- This handle releases a plug-in transceiver from its cage, then pulls it out. Closed, it stands upright round the nose; it swings 90° forward.
- Datum: its turning axis, x rearward, z up; mm.
- Nose: 12.4 wide at the axis, with its underside 0.6 above it; 13.9 wide behind an arc through (1.25, 2.3), (0.65, 5.05) and (1.65, 8.85), and lower down behind a curve from (1.25, 2.3) to (0.65, 0); top at z 8.85.
- Bearings: Ø1.3 slots in lugs at y ±3.3 to ±5.5.
- The nose's sides have spherical dimples, R1.03 and 0.075 deep, at x 0, z 4.75.
- A latch lever 4.8 wide lies 0.4 below the axis. Push it down 0.45, against up to 8 N, but not in the first 10°.
- A fixed face 0.65 behind the axis, below it, is there to stop the open handle.
- Room: 14 wide, 2.9 ahead of the axis, 11.5 above it.
- Finger force under 10 N, pull 12.5 N, 0–70 °C.
- 200,000 a year.

Handle, axle and cam have to keep their angles to each other, so they are one zinc die casting, nickel plated.

Between the 12.4 mm nose and the 14 mm limit there is 0.8 mm a side. The arms take 0.65 mm of it, with 0.1 mm play inside. To make up for that they are about 1.7 mm deep at mid-height, bowed ahead of the nose's wider part. They remain the weak point if someone leans on the open handle.

The axle is 1.2 mm thick. In its middle, a flat 0.3 mm below the axis clears the lever. A lobe reaching 0.85 mm turns downward as the bail opens, and 0.85 - 0.4 gives the 0.45 mm stroke.

The soles lie 0.65 mm below the axis, so at 90° they land flat on the stop face. A nub in each arm bites 0.045 mm past the nose's side and clicks into its dimple. That fit needs widths held to about 0.03 mm.

CAD program (OpenSCAD, mm):

```openscad
/*
Bail, closed. Its turning axis lies at x = -7.55, z = -0.05 here, not at the origin.
*/

$fn = 96;

EPS = 0.01;
SEAM = 2.25;
EDGE_R = 0.4;
RECESS = 0.15;
FLOOR = 0.7;
PLAY = 0.1; // a side: between castings
RUN = 0.05; // and round an axle
NOSE_W = 13.9;
NOSE_TOP = 8.8;
FRONT_X = -8.95;
CHIN_X = -6.9;
SNOUT_W = 12.4;
CHEEK = [[-6.3, SEAM], [CHIN_X, 5], [-5.9, NOSE_TOP]]; // the arc that the bail's arms lie against
LEDGE_Z = 6.8;
AXLE_D = 1.2;
AXLE_TOP = 0.55; // its top meets the nose's underside
BAIL_X = CHIN_X - RUN - AXLE_D / 2;
BAIL_Z = AXLE_TOP - AXLE_D / 2;
BAIL_TOP = 10.1;
BAIL_BACK = -4.3;
TOE_X = -8.9;
SOLE_Z = BAIL_Z - (CHIN_X - BAIL_X); // swung open, the soles meet the chin
BOW = [[-8.45, 2], [-8.7, 5], [-7.3, 9.5]]; // the arms' front edge
BOW_R = 1.4; // rounds the front edge above the toes
BAR_FRONT = -6.9;
BAR_T = 0.9;
BAR_STEP = [1.2, 7.3];
BAR_R = 1.4;
ARM_Y = SNOUT_W / 2 + PLAY;
NUB_Z = 4.7; // a nub in each arm clicks into a dimple in the snout
NUB_R = 1;
NUB_BITE = 0.045;
CAM_W = 4.4;
CAM_FLAT = 0.3;
CAM_LOBE = 0.85;
LUG_Y = [3.3, 5.5];
LEVER_W = 4.8;
LEVER_GAP = 0.15;

heel = [CHIN_X - RUN, SOLE_Z + AXLE_D / 2];
rest = [for (p = CHEEK) p - [PLAY, 0]];
toe_w = ARM_Y - LUG_Y[1] - PLAY;

// Centre of the circle through three points
function centre(a, b, c) =
    let (p = a - b, q = c - b, d = 2 * (p.x * q.y - p.y * q.x))
    b + [q.y * (p * p) - p.y * (q * q), p.x * (q * q) - q.x * (p * p)] / d;

// Points of the shorter arc about c from a to b, without a itself
function arc(c, a, b, n = 48) =
    let (
        r = norm(a - c),
        start = atan2(a.y - c.y, a.x - c.x),
        turn = atan2(b.y - c.y, b.x - c.x) - start,
        sweep = turn - 360 * round(turn / 360)
    )
    [for (i = [1:n]) c + r * [cos(start + sweep * i / n), sin(start + sweep * i / n)]];

// Box between two x and two z, centred on y
module block(xs, width, zs, y = 0) {
    translate([xs[0], y - width / 2, zs[0]])
        cube([xs[1] - xs[0], width, zs[1] - zs[0]]);
}

// Cylinder along Y, centred on the middle plane
module rod(at, r, length) {
    translate([at.x, 0, at.y])
        rotate([90, 0, 0])
            cylinder(r = r, h = length, center = true);
}

// Ring as wide as the nose, with rounded edges; at is its centre in x and z
module rim(at, r0, r1, from = 0, to = 360) {
    translate([at.x, 0, at.y])
        rotate([90, 0, 0])
            rotate([0, 0, from])
                rotate_extrude(angle = to - from)
                    translate([(r0 + r1) / 2, 0])
                        offset(r = EDGE_R / 2, $fn = 32)
                            square([r1 - r0 - EDGE_R, NOSE_W - EDGE_R], center = true);
}

// The domes of the bail's detent, facing in from both sides
module nubs(radius) {
    middle = SNOUT_W / 2 - NUB_BITE + NUB_R;
    intersection() {
        for (side = [-1, 1])
            translate([BAIL_X, side * middle, NUB_Z])
                sphere(radius);
        block([BAIL_X - 2 * radius, BAIL_X + 2 * radius],
              2 * (middle - radius * sin(57)),
              [NUB_Z - 2 * radius, NUB_Z + 2 * radius]);
    }
}

// Front of the bowed arms, down to the toes, with rounded outer edges
module front() {
    bow_c = centre(BOW[0], BOW[1], BOW[2]);
    bow_r = norm(BOW[0] - bow_c);
    top = BOW[2] - bow_c;

    // The slope from the bow's foot to the toe, and its inward normal
    slope = BOW[0] - [TOE_X, FLOOR];
    u = slope / norm(slope);
    n = [u.y, -u.x];

    // Centres of the roundings at both ends of the slope
    shin = BOW[0] + BOW_R * n;
    toe = [TOE_X + BOW_R, shin.y - (shin.x - TOE_X - BOW_R) * u.y / u.x];
    q = BOW[0] - BOW_R * n - bow_c;
    instep = bow_c + q - (q * u + sqrt(pow(q * u, 2) - q * q + pow(bow_r + BOW_R, 2))) * u;
    to_bow = bow_c - instep;

    rim(bow_c, bow_r / 2, bow_r, atan2(top.y, top.x), atan2(top.y, top.x) + 70, $fn = 360);
    rim(instep, BOW_R, BOW_R + 1, atan2(n.y, n.x), atan2(to_bow.y, to_bow.x));
    hull()
        for (at = [shin, toe, [toe.x, SOLE_Z]])
            rim(at, BOW_R / 2, BOW_R);

    // Rounded top
    d = [BAR_FRONT + 0.5, BAIL_TOP] - BOW[2];
    top_r = d * d / (2 * d.y);
    hull()
        for (x = [BAR_FRONT + 0.5, 0])
            rod([x, BAIL_TOP - top_r], top_r, NOSE_W);
}

// Side view of the room that the nose and the chin leave
module flank() {
    start = [heel.x, BAIL_Z];
    d = rest[0] - start;
    polygon(concat(
        [[0, NOSE_TOP], [0, BAIL_TOP + 1], [FRONT_X - 1, BAIL_TOP + 1],
         [FRONT_X - 1, SOLE_Z], [BAIL_X, SOLE_Z]],
        arc([BAIL_X, heel.y], [BAIL_X, SOLE_Z], heel, 24),
        [start],
        arc(start + [d * d / (2 * d.x), 0], start, rest[0]),
        arc(centre(rest[0], rest[1], rest[2]), rest[0], rest[2])
    ));
}

// Front view: arms and top bar, hollowed below
module frame() {
    hollow_h = BAIL_TOP - BAR_T - NOSE_TOP;
    hollow_top = 11 / 2 - hollow_h / tan(20);
    difference() {
        offset(r = 0.8)
            square([NOSE_W - 1.6, 2 * BAIL_TOP - 1.6], center = true);
        offset(r = 0.3)
            square([2 * ARM_Y - 0.6, 2 * (NOSE_TOP + 0.2) - 0.6], center = true);
        translate([0, NOSE_TOP])
            polygon([[-11 / 2, 0], [11 / 2, 0], [hollow_top, hollow_h], [-hollow_top, hollow_h]]);
    }
}

// Top view, with a hollowed back
module outline() {
    back = [[BAIL_BACK, 5.3], [BAIL_BACK - 0.65, 0], [BAIL_BACK, -5.3]];
    corner = [BAIL_BACK - BAR_R, NOSE_W / 2 - BAR_R];
    polygon(concat(
        [back[0]],
        arc(centre(back[0], back[1], back[2]), back[0], back[2]),
        [[BAIL_BACK, -corner.y]],
        arc([corner.x, -corner.y], [BAIL_BACK, -corner.y], [corner.x, -NOSE_W / 2], 24),
        [[FRONT_X, -NOSE_W / 2], [FRONT_X, NOSE_W / 2], [corner.x, NOSE_W / 2]],
        arc(corner, [corner.x, NOSE_W / 2], [BAIL_BACK, corner.y], 24)
    ));
}

// Bowed arms; their tops rest on the nose
module arms() {
    intersection() {
        front();
        rotate([90, 0, 0])
            linear_extrude(NOSE_W + 2, center = true)
                flank();
        translate([FRONT_X, 0, 0])
            rotate([90, 0, 90])
                linear_extrude(-FRONT_X)
                    frame();
        linear_extrude(2 * (BAIL_TOP + 1), center = true)
            outline();
    }
}

// Top bar: set back between the arms, hollowed behind, with a shallow step in front
difference() {
    arms();
    block([FRONT_X - EPS, BAR_FRONT], 2 * ARM_Y, [LEDGE_Z, BAIL_TOP + EPS]);
    block([FRONT_X - EPS, BAR_FRONT + BAR_STEP[0]], BAR_STEP[1], [BAIL_TOP - RECESS, BAIL_TOP + EPS]);
}
nubs(NUB_R);

// Toes, reaching in under the nose
for (side = [-1, 1])
    block([TOE_X, BAIL_X], toe_w + EPS, [SOLE_Z, AXLE_TOP - PLAY],
          side * (ARM_Y - toe_w / 2 + EPS / 2));

// Axle with the cam in its middle: a flat that clears the lever, a lobe that rocks it
difference() {
    rod([BAIL_X, BAIL_Z], AXLE_D / 2, 2 * (ARM_Y + EPS));
    block([TOE_X, CHIN_X], LEVER_W + 4 * LEVER_GAP, [SOLE_Z - EPS, BAIL_Z - CAM_FLAT]);
}
hull()
    for (x = [BAIL_X - CAM_LOBE + CAM_FLAT, BAIL_X])
        rod([x, BAIL_Z], CAM_FLAT, CAM_W);
```
